This is one of two crossing levers of needle-nose pliers with a wire cutter, 100,000 a year, for oily hands indoors. From the pivot, with the jaw along +x and the joint face at z = 0, it turns on a rivet with a 9.95 mm shoulder up to z = 2.93 and a 12.95 mm head from there to z = 4.5; the other lever's plate, 20.6 mm round with flats 20 mm apart, turns below z = 0 and stops at 45 degrees open; the other jaw meets it along y = 0, with its tip at x = 72 and its edge at x = 12.3 to 25, z = -3.8; and a grip, bored 11.3 × 7.9 mm at (-30, -11.6) and 5.7 × 5.3 mm at (-70, -23.2), presses on and must resist a 150 N pull. The hand gives up to 450 N at x = -98, or 612 N at the tip.

Bending governs. Near the tip, 612 N × 6 mm over 3.4 mm³ gives 1,080 MPa, just under the yield of C45 at 43 to 48 HRC. I drop forge the lever and harden it to that.

The joint plate is 4.5 mm thick and runs on a raised 14.5 mm face; the rest is set back 0.2 mm. A 10 mm bore and a 13 mm seat, 1.6 mm deep, leave the rivet 0.05 mm on each diameter and 0.03 mm endways. The room for the other plate has a 10.5 mm radius, with flats that stop it at 45 degrees.

The edge is a 70 degree wedge below a forged pocket, and its bevels end in R1.5 to spare the jaw's root. The tip stands 0.06 mm past y = 0, so the tips meet before the edges. Thirty-six grooves, 0.4 mm deep, grip the work.

The tang is 0.25 mm larger a side than the grip's bore, and three barbs, 0.3 mm high, resist the pull.

The part in CadQuery (millimetres):

```python
"""Moving half."""

import math
import cadquery as cq

HEAD_W, HEAD_T = 20, 9
CHEEK = HEAD_T / 2
PLATE_R = 10.3
LAP_R = PLATE_R + 0.2
CORNER_R = 1.6  # where a plate meets its neck and its jaw, and on the heel that closes into that root
BEARING_D, LAP_RELIEF, ROOT_R = 14.5, 0.2, 0.5  # the plates run on raised, ground faces
NECK_INNER, NECK_END = -2, -14
NECK_FLARE, NECK_BLEND = 45, 6
FULL_OPEN = 45  # there a flat on each shoulder meets the other half's flank
TIP, TIP_HEIGHT, TIP_WIDTH = 72, 2, 3
BACK_ANGLE, SIDE_ANGLE, NOSE_FULL = 10, 5.4, 0.7
TEETH, TOOTH_START, TOOTH_PITCH, TOOTH_DEPTH = 36, 36, 1, 0.4
JAW_RELIEF, TIP_LEAD = 0.15, 0.06  # the tips meet first, and a light squeeze then shuts the cutter
JAW_BLANK, BLANK_RAMP = 0.2, 1  # ahead of the root the outline runs so far past the inner face, which is cut last
POCKET_AT, POCKET_R = (18.8, -3.6), 8.2
POCKET_DRAFT, POCKET_FILLET, POCKET_BOTTOM = 7, 2, -2.7
FLOOR_Z, FLOOR_SLOPE = -3.2, 43
EDGE_Z, EDGE_FROM, EDGE_TO = -3.8, PLATE_R + 2, 25
EDGE_LAND, BEVEL, BACK_BEVEL = 0.1, 50, 20  # each bevel from the way that the jaws close
BEVEL_WIDTH, BEVEL_TO, BACK_BEVEL_TO = 3.6, 26, 27
THROAT = 1  # room beside the heel for a wire that is pushed home
RUN_OUT_R = 1.5  # bevels and throat end in this radius, so that the root has no notch
THROAT_Z = EDGE_Z + EDGE_LAND + THROAT * math.tan(math.radians(BEVEL))
SEAT_D = 13
SEAT_DEPTH = 1.6
BORE_D = 10
RIVET_CHAMFER = 0.3
TANG = [(-10, 1.8, -10, -13.1, 5.8), (-30, -5.7, -30, -17.5, 4.2), (-50, -13.6, -50, -21.9, 3.3),
        (-70, -20.1, -70, -26.3, 2.9), (-86, -24.2, -86, -29.6, 2.5), (-102, -28.1, -102, -31.1, 2)]
TANG_POINT = (-104.5, -28.9, -104.5, -30.7, 1.3)  # leads the grip on
TANG_FULL, TANG_DRAFT, TANG_ANGLE = 1.3, 6, 13
ALONG = cq.Vector(math.cos(math.radians(TANG_ANGLE)), math.sin(math.radians(TANG_ANGLE)), 0)
BARBS = TANG[2:5]  # a barb runs round the tang at each of these rows
BARB_SHAPE = [(0.5, -0.3), (0, 0.3), (-6, -0.8)]  # (ahead, rise): a steep face and a long ramp


def tan(degrees):
    return math.tan(math.radians(degrees))


def section(row, full, draft, grow=0):
    """An upright outline through a row. full: 0.5 is oval, 1.3 nearly square. Both halves lean in from z = 0."""
    inner, outer = cq.Vector(row[0], row[1], 0), cq.Vector(row[2], row[3], 0)
    middle, across = (inner + outer) * 0.5, (inner - outer).normalized()
    w, h = (inner - outer).Length / 2 + grow, (row[4] + grow) * 16 / 15  # the crown lies below its poles
    poles = [(w, 0), (w - h * tan(draft), h), (full * w, h)]
    poles += [(-s, z) for s, z in reversed(poles)]
    return cq.Wire.assembleEdges(
        [cq.Edge.makeBezier([middle + across * s + cq.Vector(0, 0, side * z) for s, z in poles]) for side in (1, -1)]
    )


def body(rows, full, draft=0):
    return cq.Solid.makeLoft([section(row, full, draft) for row in rows])


def nose_rows():
    """The cone that both jaws make when shut."""
    rows = []
    for x in (TIP + 2, NECK_END - 1):
        height = TIP_HEIGHT + (TIP - x) * tan(BACK_ANGLE)
        rows.append((x, height, x, -height, TIP_WIDTH / 2 + (TIP - x) * tan(SIDE_ANGLE)))
    return rows


def tang():
    return cq.Workplane(obj=body(TANG, TANG_FULL, TANG_DRAFT)).union(
        body([TANG[-1], TANG_POINT], TANG_FULL, TANG_DRAFT)
    )


def barbed_tang():
    """The barbs bite into the grip's plain bore: they let it on but not off."""
    bar = tang()
    for row in BARBS:
        outlines = [
            section(row, TANG_FULL, TANG_DRAFT, rise).moved(cq.Location(ALONG * ahead)) for ahead, rise in BARB_SHAPE
        ]
        bar = bar.union(cq.Solid.makeLoft(outlines, True))
    return bar


def layer():
    """A workplane on the lower side of the head."""
    return cq.Workplane("XY", origin=(0, 0, -CHEEK))


def upright(x, y):
    """Selects the upright edge nearest to a corner of an outline."""
    return cq.selectors.NearestToPointSelector((x, y, 0))


def arms(height):
    """Neck and jaw, without the joint."""
    side = HEAD_W / 2
    flare = (NECK_END + TANG_POINT[0], -side + tan(NECK_FLARE) * TANG_POINT[0])
    neck = (
        layer()
        .polyline([(0, NECK_INNER), (flare[0], NECK_INNER), flare, (NECK_END, -side), (0, -side)])
        .close()
        .extrude(height)
        .edges("|Z")
        .edges(upright(NECK_END, -side))
        .fillet(NECK_BLEND)
    )
    jaw = (
        layer()
        .polyline([(0, 0), (EDGE_FROM, 0), (EDGE_FROM + BLANK_RAMP, -JAW_BLANK), (TIP, -JAW_BLANK), (TIP, side), (0, side)])
        .close()
        .extrude(height)
    )
    return neck.union(jaw)


def plans():
    """Outlines of a half in its two layers: with the joint plate, and with the room for the other plate."""
    side = HEAD_W / 2
    plate = (
        layer()
        .circle(PLATE_R)
        .extrude(HEAD_T)
        .intersect(layer().rect(2 * HEAD_W, HEAD_W).extrude(HEAD_T))
        .union(arms(HEAD_T))
    )
    for corner in ((PLATE_R, 0), (-PLATE_R, NECK_INNER)):
        plate = plate.edges("|Z").edges(upright(*corner)).fillet(CORNER_R)

    lap = arms(CHEEK + LAP_RELIEF).cut(layer().circle(LAP_R).extrude(HEAD_T))
    for turn in (90, 270):
        flat = layer().rect(side, side, centered=False).extrude(HEAD_T)
        lap = lap.cut(flat.rotate((0, 0, 0), (0, 0, 1), turn - FULL_OPEN))
    lap = lap.edges("|Z").edges(upright(LAP_R, 0)).fillet(CORNER_R)
    return plate, lap


def jaw_face(x):
    """The y of the gripping face. The cutting edge lies at y = 0."""
    return JAW_RELIEF - (JAW_RELIEF + TIP_LEAD) * (x - EDGE_TO) / (TIP - EDGE_TO)


def rack():
    """What is cut from the inner face of the jaw, with a ridge for each groove between the teeth."""
    lean = jaw_face(1) - jaw_face(0)
    points = [(EDGE_FROM, -2), (TIP, -2), (TIP, -TIP_LEAD)]
    for i in reversed(range(TEETH)):
        x = TOOTH_START + i * TOOTH_PITCH
        right, left = x + TOOTH_DEPTH / (1 + lean), x - TOOTH_DEPTH / (1 - lean)
        points += [(right, jaw_face(right)), (x, jaw_face(x) + TOOTH_DEPTH), (left, jaw_face(left))]
    points += [(EDGE_TO, JAW_RELIEF), (EDGE_TO, 0), (EDGE_FROM, 0)]
    return cq.Workplane("XY", origin=(0, 0, -HEAD_T)).polyline(points).close().extrude(2 * HEAD_T)


def lever():
    """What both halves share: toothed nose, joint plate, neck and tang."""
    plate, lap = plans()
    return (
        cq.Workplane("XY", origin=(0, 0, LAP_RELIEF))
        .box(400, 400, CHEEK - LAP_RELIEF, centered=(True, True, False))
        .union(lap)
        .edges(cq.selectors.BoxSelector((-150, -150, LAP_RELIEF / 2), (150, 150, 2 * LAP_RELIEF)))
        .fillet(ROOT_R)
        .intersect(plate)
        .union(cq.Workplane("XY").circle(BEARING_D / 2).extrude(CHEEK / 2))
        .intersect(cq.Workplane(obj=body(nose_rows(), NOSE_FULL)).union(barbed_tang()))
        .cut(rack())
    )


def slope(z, angle):
    """A plane that leaves the inner face at the height z and rises into the jaw."""
    a = math.radians(angle)
    return cq.Plane(origin=(0, 0, z), xDir=(1, 0, 0), normal=(0, -math.sin(a), math.cos(a)))


def pocket():
    """The forged scoop. Its floor slopes down to the edge, and levels out in the stock beyond."""
    return (
        cq.Workplane("XY", origin=(POCKET_AT[0], POCKET_AT[1], POCKET_BOTTOM))
        .circle(POCKET_R - (CHEEK - POCKET_BOTTOM) * tan(POCKET_DRAFT))
        .extrude(HEAD_T, taper=-POCKET_DRAFT)
        .cut(cq.Workplane(slope(FLOOR_Z, FLOOR_SLOPE)).rect(4 * HEAD_W, 4 * HEAD_W).extrude(-2 * HEAD_W))
        .faces("%PLANE")
        .faces("not >Z")
        .edges()
        .fillet(POCKET_FILLET)
    )


def cutter():
    """What is taken away to leave a cutting edge: the pocket, the main bevel, the throat and the back bevel."""
    heel = EDGE_FROM - RUN_OUT_R
    bevel = (
        cq.Workplane(slope(EDGE_Z + EDGE_LAND, BEVEL))
        .center((heel + BEVEL_TO) / 2, 0)
        .rect(BEVEL_TO - heel, 2 * BEVEL_WIDTH)
        .extrude(HEAD_T)
        .edges()
        .fillet(RUN_OUT_R)
    )
    throat = (
        cq.Workplane("XY", origin=(EDGE_FROM, THROAT - RUN_OUT_R, THROAT_Z + RUN_OUT_R))
        .circle(RUN_OUT_R)
        .extrude(HEAD_T)
    )
    back = (
        cq.Workplane(slope(EDGE_Z, -BACK_BEVEL))
        .center((heel + BACK_BEVEL_TO) / 2, 0)
        .rect(BACK_BEVEL_TO - heel, 2 * BEVEL_WIDTH)
        .extrude(-CHEEK)
        .edges(cq.selectors.NearestToPointSelector((heel, 0, EDGE_Z)))
        .fillet(RUN_OUT_R)
    )
    return [pocket(), bevel, throat, back]


half = lever()
for tool in cutter():
    half = half.cut(tool)

result = (
    half.copyWorkplane(cq.Workplane("XY", origin=(0, 0, CHEEK)))
    .cboreHole(BORE_D, SEAT_D, SEAT_DEPTH)
    .copyWorkplane(cq.Workplane("XY", origin=(0, 0, CHEEK - SEAT_DEPTH)))
    .cskHole(BORE_D, BORE_D + 2 * RIVET_CHAMFER, 90)
)
```
